- Spindle shaft for a belt-driven power head, 1,500 a year, holding BT30 tools at up to 6,000 rpm both ways.
- Positions: mm from the nose end, where nothing stands proud.
- Holder, changed often: 7:24 taper, 31.75 at 6, run-out 0.01. A spanner holds the nose.
- Two drive keys: 15.9 wide, 10 high, 16.5 to 26.5 off axis, M4 screws at 21.5.
- Fixed cap against coolant: bore 59.6 from 17 to 25, then 43.6 to 29.
- Clamped from the tail: flinger at 29.5; three 35-bore bearings, 40 to 94, first two lightly preloaded; tube to 164, bore 30 from 159; 30-bore bearings to 192.5; M30x1.5 nut.
- Tail, ending at 262: 25-bore collar, 205 to 212, and hub, 35 to 41 long; 8x7x28 key from 212.5; M22x1.5 nut; M12 drawbar pulling 3,000 N.
- Loads: 20 N m; 1,500 N thrust, 600 N sideways at 6; 500 N belt pull at 226.5.

Every clamped part slides on from the tail, so, reliefs apart, the outside steps down from the nose.

The shaft is turned from 20MnCr5 and gun-drilled 12.5 mm for the drawbar. Case-hardening resists wear from tool changes; the threads stay soft, so their crests do not chip. The taper is ground last, from the journals, to hold run-out.

- The gauge face lies inside a 54 mm rim, where one 4 mm deep slot seats both keys flush. Two notches take the spanner.
- The 59 and 43 mm diameters run 0.3 mm clear of the cap.
- The front journal is 35 mm within 0.003; a tighter fit would raise the preload.
- The rear step stops 1.5 mm short of the tube's lip, so the nut clamps the bearings.
- The pulley seat ends 1 mm inside the shortest hub, so its nut clamps the hub.
- Under the keyway, 2.25 mm remains. Even a 17 mm tube would see 20,000 / 683 = 29 N/mm² in torsion.

The part in CadQuery (millimetres):

```python
"""Shaft."""

from math import radians, tan
import cadquery as cq

EDGE = 0.5
BIG_EDGE = 1
FRONT_D = 35
FRONT_B = 14
REAR_D = 30
REAR_B = 13
REAR_SEAT = REAR_D + 0.01
LEAD_L = 1
LEAD_DEEP = 0.25
FRONT_LAND = 43
SPACER_L, TUBE_L, TUBE_LIP, LIP_GAP = 6, 70, 5, 1.5
WAVE_H = 2.5
LOCK_CREST = 29.85  # of its thread, 6g: the rear bearings pass over it
CAP_L = 17
SPIGOT_L = 6
END_GAP = 0.5
MOUTH_L = 8
WEB_L = 4
LENGTH, NOSE_D, NOSE_OUT = 262, 59, 17
NOTCH_W, NOTCH_DEEP = 13, 6  # open notches in the rim of the nose: they take a spanner and let chips off the gauge face
GAUGE_D, TAPER = 31.75, 7 / 24  # BT30 taper to MAS 403
GAUGE_AT, RECESS_D, ROOT_R = NOTCH_DEEP, 54, 0.5  # nothing stands proud of the rim, so the gauge face lies level with the notches' floor
THROAT_D, THROAT_DEEP, BORE_D = 18, 73, 12.5
CENTRE_D, CENTRE_ANGLE = 14, 60  # the tail's centre seat, on which threads are cut and journals ground
WAIST_D, PILOT_L = FRONT_D - 2 * EDGE, 6
RELIEF_W, RELIEF_DEEP = 2.5, 0.3  # at ground shoulders
RUNOUT_DEEP = 1.15  # of the reliefs behind threads
TAIL_D, TAIL_L, SEAT_L, TAIL_THREAD = 25, 50, 34, 22  # pulley seat 25 h6 for hubs 35 to 41 long (shorter ones take a ring), then M22 x 1.5
COLLAR_L = 7
KEY_H = 7
KEY_L = 28
KEY_DEEP = 4
KEYWAY_W = 7.97
DOG_FROM = 16.5
DOG_L = 10
DOG_R = 4
DOG_SEAT_W, DOG_SEAT_L, DOG_SEAT_DEEP = 15.92, 53.2, 4  # one slot across the gauge face takes both
DOG_SCREW_D = 4
DOG_PITCH = 0.7
DOG_TAP_DEEP, DOG_DRILL_DEEP = 8, 10
DOG_H, DOG_AT = GAUGE_AT + DOG_SEAT_DEEP, DOG_FROM + DOG_L / 2
BOSS_AT = NOSE_OUT + CAP_L
NECK_AT = NOSE_OUT + MOUTH_L - END_GAP
FLINGER_AT = NOSE_OUT + MOUTH_L + WEB_L + END_GAP
PAIR_AT = BOSS_AT + SPIGOT_L
SPACER_AT = PAIR_AT + FRONT_B
FITTED_AT = SPACER_AT + SPACER_L + FRONT_B
THIRD_AT = FITTED_AT + SPACER_L
TUBE_AT = THIRD_AT + FRONT_B
REAR_AT = TUBE_AT + TUBE_L
WAVE_AT = REAR_AT + REAR_B
LOCK_AT = WAVE_AT + WAVE_H + REAR_B
STEP_AT = REAR_AT - TUBE_LIP - LIP_GAP
RUNOUT_AT = LOCK_AT - BIG_EDGE
TAIL_AT = LENGTH - TAIL_L
COLLAR_AT = TAIL_AT - COLLAR_L
KEY_AT = TAIL_AT + END_GAP + KEY_L / 2  # the key also keeps the collar on
NUT_AT = TAIL_AT + SEAT_L
TAPER_END = GAUGE_AT + (GAUGE_D - THROAT_D) / TAPER
POINT = tan(radians(31)) / 2  # height of a drill's point to its diameter
CENTRE_CONE = 0.5 / tan(radians(CENTRE_ANGLE / 2))  # and of a centre seat


def turned(outline):
    """Revolves (diameter, z) corners about Z."""
    points = [(d / 2, z) for d, z in outline]
    return cq.Workplane("XZ").polyline(points).close().revolve(360, (0, 0, 0), (0, 1, 0))


def ring(bore, outside, start, length):
    return turned([(bore, start), (outside, start), (outside, start + length), (bore, start + length)])


def tapped(d, pitch, deep, drilled):
    """A blind tapped hole under z = 0."""
    core = d - pitch
    return turned([(0, 0), (d, 0), (d, -deep), (core, -deep), (core, -drilled), (0, -drilled - POINT * core)])


def dog_places():
    return [(0, DOG_AT, DOG_H), (0, -DOG_AT, DOG_H)]


SHAFT_STEPS = [  # diameter, where it ends, chamfer there
    (NOSE_D, NECK_AT, EDGE), (FRONT_LAND, FLINGER_AT, EDGE), (FRONT_D, TUBE_AT + PILOT_L, EDGE), (WAIST_D, STEP_AT, EDGE),
    (LOCK_CREST, COLLAR_AT, BIG_EDGE), (TAIL_D, NUT_AT, EDGE), (TAIL_THREAD, LENGTH, BIG_EDGE)]
SHAFT_RELIEFS = [  # on the diameter, start, depth
    (FRONT_D, FLINGER_AT, RELIEF_DEEP), (REAR_D, STEP_AT, RELIEF_DEEP), (REAR_D, RUNOUT_AT, RUNOUT_DEEP),
    (TAIL_D, COLLAR_AT, RELIEF_DEEP), (TAIL_THREAD, NUT_AT, RUNOUT_DEEP)]
REAR_LEAD = [(REAR_SEAT, RUNOUT_AT - LEAD_L), (REAR_SEAT - 2 * LEAD_DEEP, RUNOUT_AT)]
THROAT_END = GAUGE_AT + THROAT_DEEP
SHAFT_BORE = [(0, 0), (RECESS_D, 0), (RECESS_D, GAUGE_AT), (GAUGE_D, GAUGE_AT), (THROAT_D, TAPER_END), (THROAT_D, THROAT_END),
              (BORE_D, THROAT_END + POINT * (THROAT_D - BORE_D)), (BORE_D, LENGTH - CENTRE_CONE * (CENTRE_D - BORE_D)), (CENTRE_D, LENGTH), (0, LENGTH)]


def make_dog_seat():
    seat = (
        cq.Workplane("XY")
        .box(DOG_SEAT_W, DOG_SEAT_L, DOG_H, centered=(True, True, False))
        .edges("|Z").fillet(DOG_R)
        .faces(">Z").edges().fillet(ROOT_R)
    )
    screw = tapped(DOG_SCREW_D, DOG_PITCH, DOG_TAP_DEEP, DOG_DRILL_DEEP).rotate((0, 0, 0), (0, 1, 0), 180)
    for place in dog_places():
        seat = seat.union(screw.translate(place))
    return seat


shaft = cq.Workplane("XY")
for d, end, edge in SHAFT_STEPS:
    shaft = shaft.union(turned([(0, 0), (d, 0), (d, end - edge), (d - 2 * edge, end), (0, end)]))
shaft = shaft.union(ring(BORE_D, REAR_SEAT, STEP_AT, RUNOUT_AT - STEP_AT))
shaft = shaft.faces("<Z").edges().chamfer(BIG_EDGE)
for d, at, deep in SHAFT_RELIEFS:
    shaft = shaft.cut(ring(d - 2 * deep, NOSE_D, at, RELIEF_W))
shaft = shaft.cut(turned([*REAR_LEAD, (NOSE_D, RUNOUT_AT)]))
shaft = shaft.cut(turned(SHAFT_BORE))
shaft = shaft.cut(make_dog_seat())

notches = cq.Workplane("XY").box(2 * NOSE_D, NOTCH_W, 2 * NOTCH_DEEP).edges("|X").fillet(ROOT_R)
keyway = (
    cq.Workplane("YZ", origin=(TAIL_D / 2 - KEY_DEEP, 0, KEY_AT))
    .slot2D(KEY_L, KEYWAY_W, 90)
    .extrude(KEY_H)
)
shaft = shaft.cut(notches).cut(keyway)

result = shaft
```
